Operators load trays of flat cells over a fixed cover plate. A loose cell, 5 mm thick, can slide off the cover's left edge near the front. This part is to hold it back.

- The cover is 10 mm thick and flat. It has two M4 threads, 10 mm from its left edge and 35 and 115 mm from its front edge.
- A moving table passes over the cover. Its side stays 45 mm from the cover's left edge.
- A finger between this part and the table needs 25 mm.
- No load beyond a sliding cell and an occasional hand. Clean, heated workshop.
- Ten a year.

The 45 mm strip beside the table, less 25 mm for a finger, leaves 20 mm of width, and the kerb uses all of it. Its height is 10 mm, twice a cell's thickness, so a cell cannot ride over it. It is 150 mm long and starts at the cover's front edge.

A strip this simple is cut by laser from 10 mm acrylic sheet. The beam leaves a clean edge, so nothing is machined afterwards except the two 4.5 mm holes. The upright corners are rounded to 2 mm where a hand may brush them. Two M4 screws hold it from above.

The part in CadQuery (millimetres):

```python
"""Kerb of the apron, which is the fixed cover.

The origin lies under the kerb's middle, 10 mm from the cover's left edge and 75 mm from its front edge; +y points to the rear.
"""

import cadquery as cq

CLEAR = {3: 3.4, 4: 4.5, 5: 5.5, 6: 6.6, 8: 9}  # ISO 273, medium
KERB, KERB_SCREWS = (20, 150, 10), (-40, 40)
KERB_HOLES = [(0, y) for y in KERB_SCREWS]

kerb = (
    cq.Workplane("XY")
    .box(*KERB, centered=(True, True, False))
    .edges("|Z")
    .fillet(2)
    .faces(">Z")
    .workplane(origin=(0, 0, KERB[2]))
    .pushPoints(KERB_HOLES)
    .hole(CLEAR[4])
)

result = kerb
```
